- Housing below a rover's payload deck: it supports the lid that a 6 kg module docks on, and shelters the wiring.
- Datum: middle of the lid's top face, x aft, z up.
- Lid: 152 x 136 mm, 2 mm thick. M3 screws at x −60, 0 and 60, y ±63.5, and at x ±71.5, y 0.
- Below it hang a latch plate and cables, down to z −24.
- Two cross bars carry the box, their tops at z −32, with M3 threads at x −31 and 35, y ±52.
- Two stays meet the rear face at y ±56, z −11, by M3 screws from inside.
- A cable enters from below at (20, 30) through a grommet for a 12 mm hole.
- Load 60 N down. Sand and dust. Two a year.

Lid and cross bars leave 30 mm of height, and the payload's weight only has to go down the walls. Folded sheet would need closed corners and eight separate threads. At two a year I mill the box from 6061 plate instead, nearly all of it in one set-up from above; only the two holes in the rear wall need a jig.

The walls are 2 mm and the floor 1.2 mm. The floor can be thin because it rests on the bars where it is screwed down. Under each lid screw the wall thickens into a boss 8 mm wide, with M3 threads 6.5 mm deep, so the lid pulls down evenly against dust.

Inside corners have a 4.2 mm radius, which an 8 mm cutter runs round without stopping. The pocket reaches z −30.8, which leaves room below the latch plate and the cables.

CAD program (CadQuery, mm):

```python
"""Interface box. z = 0 is the top of its lid."""

import cadquery as cq

PITCH = {2.5: 0.45, 3: 0.5, 4: 0.7, 5: 0.8, 6: 1, 8: 1.25}
CLEAR = {2.5: 2.9, 3: 3.4, 4: 4.5, 5: 5.5, 8: 9}
BEARER_HOLE_Y = 52
BOX, BOX_H, BOX_WALL, BOX_FLOOR, LID_T = (152, 136), 30, 2, 1.2, 2
BOX_BEARERS, BOX_CABLE_HOLE = (-31, 35), (20, 30, 12)
LID_HOLE_X = (-60, 0, 60)
LID_HOLES = [(x, s * (BOX[1] / 2 - 4.5)) for x in LID_HOLE_X for s in (-1, 1)] + [(s * (BOX[0] / 2 - 4.5), 0) for s in (-1, 1)]
STAY_Y = 56
STAY_SCREW_Z = -11
SIDES = (-1, 1)

floor, x, y = -LID_T - BOX_H + BOX_FLOOR, BOX[0] / 2 - BOX_WALL, BOX[1] / 2 - BOX_WALL
half = [(x - 6.5, 4), (x, 4), (x, y)]
for u in LID_HOLE_X[::-1]:  # a boss under each lid screw
    half += [(u + 4, y), (u + 4, y - 6.5), (u - 4, y - 6.5), (u - 4, y)]
half += [(-x, y), (-x, 4), (6.5 - x, 4)]


def on_boss_tip(edge):
    """True for the upright edges at the inner end of a boss."""
    c = edge.Center()
    return abs(c.x) < x - 4.2 and abs(c.y) < y - 4.2


cavity = (
    cq.Workplane("XY", origin=(0, 0, floor))
    .polyline(half + [(-u, -v) for u, v in half])
    .close()
    .extrude(BOX_H)
)
cavity = cavity.edges("|Z").filter(on_boss_tip).fillet(2)
cavity = cavity.edges("|Z").filter(lambda e: not on_boss_tip(e)).fillet(4.2)

box = (
    cq.Workplane("XY", origin=(0, 0, -LID_T - BOX_H))
    .box(*BOX, BOX_H, centered=(True, True, False))
    .edges("|Z")
    .fillet(3)
    .cut(cavity)
)

# tapped holes for the lid screws
box = (
    box.copyWorkplane(cq.Workplane("XY", origin=(0, 0, -LID_T)))
    .pushPoints(LID_HOLES)
    .hole(3, 6.5)
    .pushPoints(LID_HOLES)
    .hole(3 - PITCH[3], 6.5 + 3 * PITCH[3])
)

# bearer screws and cable hole in the floor
box = (
    box.copyWorkplane(cq.Workplane("XY", origin=(0, 0, floor)))
    .pushPoints([(u, s * BEARER_HOLE_Y) for u in BOX_BEARERS for s in SIDES])
    .hole(CLEAR[3], BOX_FLOOR)
    .pushPoints([BOX_CABLE_HOLE[:2]])
    .hole(BOX_CABLE_HOLE[2], BOX_FLOOR)
)

# stay screws in the side wall
box = (
    box.copyWorkplane(cq.Workplane("YZ", origin=(BOX[0] / 2, 0, 0)))
    .pushPoints([(s * STAY_Y, STAY_SCREW_Z) for s in SIDES])
    .hole(CLEAR[3], BOX_WALL)
)

result = box
```
